- Hides the neck mechanism of a robot between collar and skull. It turns with the neck; the head nods over it.
- Datum: the neck's centre line at the height of the nod axis.
- Skull: opening 103 mm wide, swinging ±30° about the datum. At the back its lower edge is 62 behind the datum and 7.5 above it.
- Collar: round hole of 94 mm, lower down; the sleeve turns ±70° in it.
- Fixing: a plate whose top is 79 below the datum, with two M3 threads 24 right of centre, 27 before and behind it.
- The mechanism inside fills a radius of 42 mm at the plate, and the head's bracket and cable come out at the top.
- Two M3 screws on the left, on the nod axis's height and 8.5 before and behind it, must be reachable with the sleeve fitted.
- 100 a year. No load but its own weight.

The skull moves about a point, so the top of the sleeve is part of a ball about that point: 51 mm radius, 0.5 clear of the skull's opening. Below it the sleeve is a plain cylinder of 46 mm radius, which leaves 1 mm in the collar as the neck turns.

The ball is cut off 14 mm above the nod axis. The opening there is about 93 mm wide, for the head's bracket and cable. The wall is 2.5 mm.

By itself the sleeve would not hide the neck from behind when the head is bowed. At the full 30° the skull's rear edge rises to 62 × sin 30° + 7.5 × cos 30° = 37.5 mm above the nod axis, which leaves a gap of 23.5 mm over the sleeve's top. A ball of that height would leave an opening of only 62 mm, too narrow for the bracket as it swings. So a strip of black stretch fabric closes the back, from the sleeve's rim to the inside of the skull's edge: 25 mm deep between its fixings, and able to stretch to 40 mm for the head tipped fully back. It is centred on the back, 120 mm long at the rim and 150 at the skull, which takes it just past both ends of the gap. Another 10 mm along each of these edges is for fixing: glued to the outside of the ball, and held in the skull by hook-and-loop tape, so that the skull still comes off. The tape is pressed on through the gap, with the head bowed.

Inside, the ball is wider than both the cylinder and the top opening, so a moulding core would be trapped. Printed in PA12 it is one piece without a seam.

Two feet, 3 mm thick, reach inward to the fixing screws. Two 8 mm holes in the left side let a driver through to the nod servo's screws, so the head's bracket can be fitted after the sleeve.

The model, in CadQuery:

```python
"""Neck sleeve, drawn where it stands in the robot: the datum is at (0, NECK_Y, NECK_Z). +x is the robot's left, -y its front."""

import math
import cadquery as cq

NECK_Y, NECK_Z = 5, 1535
CLEAR = {2: 2.2, 2.5: 2.7, 3: 3.4, 4: 4.5, 5: 5.5, 6: 6.6}

WALL = 2.5
BRIDGE_Z = 1442
HORN_SCREWS = [(17 / 2, 0), (-17 / 2, 0)]
NECK_BASE = BRIDGE_Z + 8
SLEEVE_SCREWS = [(-24, NECK_Y - 27), (-24, NECK_Y + 27)]
NECK_RADIUS = 46
NECK_BALL = 51

top, low = NECK_Z + 14, NECK_BASE + 6


def ball_on_tube(wall):
    tube = cq.Workplane("XY", origin=(0, NECK_Y, low)).circle(NECK_RADIUS - wall).extrude(NECK_Z - low)
    ball = cq.Workplane("XY", origin=(0, NECK_Y, NECK_Z)).sphere(NECK_BALL - wall)
    return tube.union(ball)


part = ball_on_tube(0).cut(ball_on_tube(WALL))

# the fabric strip is glued on outside, under the back of this rim
part = part.cut(cq.Workplane("XY", origin=(0, NECK_Y, top)).circle(120 / 2).extrude(50))

for x, y in SLEEVE_SCREWS:
    dy = y - NECK_Y
    lug = (
        cq.Workplane("XY", origin=(0, NECK_Y, low))
        .center(x * 1.06, dy * 1.06)
        .slot2D(0.12 * math.hypot(x, dy) + 10, 10, math.degrees(math.atan2(dy, x)))
        .extrude(3)
    )
    part = part.union(lug)

part = part.cut(
    cq.Workplane("XY", origin=(0, 0, low)).pushPoints(SLEEVE_SCREWS).circle(CLEAR[3] / 2).extrude(3)
)

# for the driver
part = part.cut(
    cq.Workplane("YZ", origin=(30, NECK_Y, NECK_Z)).pushPoints(HORN_SCREWS).circle(8 / 2).extrude(30)
)

result = part
```
